Background: the hub joins a double-row omni wheel to its shaft on an indoor robot base. All distances run outward from the shaft's shoulder.

- Shaft: 11.98 across, 17.5 long, beyond a shoulder whose flat face is 14.4 across, with a 4 x 4 x 10 round-ended key centred at 9 and standing 1.5 out of the shaft. An M5 thread in its end takes a cap screw (head 8.5 x 5) with a washer 15 x 2.
- Wheel: three brass sleeve stacks, 7 across, stand on the hub at 7 and end at 30.5. They sit on a 36 circle, with M5 x 30 screws from outside.
- The wheel's nylon discs have a 24 bore and run out to 32. The first has a recess 48.4 across that faces the hub.
- A fixed bearing collar ends 1 mm behind the shoulder.
- Peak torque: 2.65 N m, both ways.
- The wheel must come off from outside with one screw.
- Quantity: 600 a year.

Nearly every surface is round about one axis, so the hub is turned from 6061-T6 bar. Spigot, flange and bore come from one chucking and run true to each other; the keyway is then broached and the bolt holes tapped.

The flange is 47 mm across, to enter the wheel's recess, and 7 mm thick, so the sleeves stand on it where they should. The M5 x 30 screws get 6.5 mm of thread in it. The spigot is 23.85 mm, a loose fit in the 24 mm bores, and runs out to 32 mm.

The end screw sits deep in a 17 mm well, out of harm's way. The well's floor is at 18 mm, half a millimetre beyond the shaft's end, so the washer clamps the hub against the shoulder and not the shaft's own end.

At the peak the key pushes with 2.65 / 0.006 = 440 N. On 6 mm of straight flank, 1.3 mm high inside its chamfer, that is 57 MPa, which 6061-T6 bears easily.

CAD program (CadQuery, mm):

```python
"""Hub. It starts at z = 0, on the shaft's shoulder, and z runs outward. ROWS, HUB_FROM, HUB_TO, HUB_SEAT and HUB_FLOOR count from the robot's centre, 168 further in."""

import math
import cadquery as cq

ROWS = (177, 196.5)
CARRIER_T = 3.5
RECESS_DEEP = 1.8
BOLT_PCD = 36
SLEEVE_PROUD = 0.3  # both ends stand out of the nylon by more than it scatters: the screws, at 2.5 N m, clamp metal only, head on sleeve on sleeve on hub
HUB_FROM, HUB_TO = 168, ROWS[1] + CARRIER_T
SLEEVE_OUT = CARRIER_T - RECESS_DEEP + SLEEVE_PROUD  # from the middle of a row, where its two nylon discs meet, to the sleeves' end on the hub
HUB_FLANGE_D, HUB_SEAT = 47, ROWS[0] - SLEEVE_OUT
HUB_D, HUB_WELL, HUB_FLOOR, HUB_BORE = 23.85, 17, 186, 12
LEAD_IN = 0.5
HUB_KEY = (4, 10, 2.5, 1.8)


def polar(angle, out, aside=0):
    """A place in plan: so far out toward that angle, and so far to its left."""
    c, s = math.cos(math.radians(angle)), math.sin(math.radians(angle))
    return (out * c - aside * s, out * s + aside * c)


WHEEL_BOLTS = [polar(120 * k, BOLT_PCD / 2) for k in range(3)]  # the hub is tapped at WHEEL_BOLTS only


def turned(*points):
    """A half section (radius, height) to revolve about z."""
    return cq.Workplane("XZ").polyline(points).close()


seat, floor, top, c = HUB_SEAT - HUB_FROM, HUB_FLOOR - HUB_FROM, HUB_TO - HUB_FROM, LEAD_IN
bore, well, spigot, flange = HUB_BORE / 2, HUB_WELL / 2, HUB_D / 2, HUB_FLANGE_D / 2

hub = turned((bore + c, 0), (flange - c, 0), (flange, c), (flange, seat - c), (flange - c, seat), (spigot, seat), (spigot, top - c),
             (spigot - c, top), (well + c, top), (well, top - c), (well, floor), (bore, floor), (bore, c)).revolve(360, (0, 0, 0), (0, 1, 0))
hub = hub.cut(cq.Workplane("XY").box(bore + HUB_KEY[3], HUB_KEY[0], floor, centered=(False, True, False)))  # keyway
hub = hub.cut(cq.Workplane("XY").pushPoints(WHEEL_BOLTS).circle(5 / 2).extrude(seat))  # M5

result = hub
```
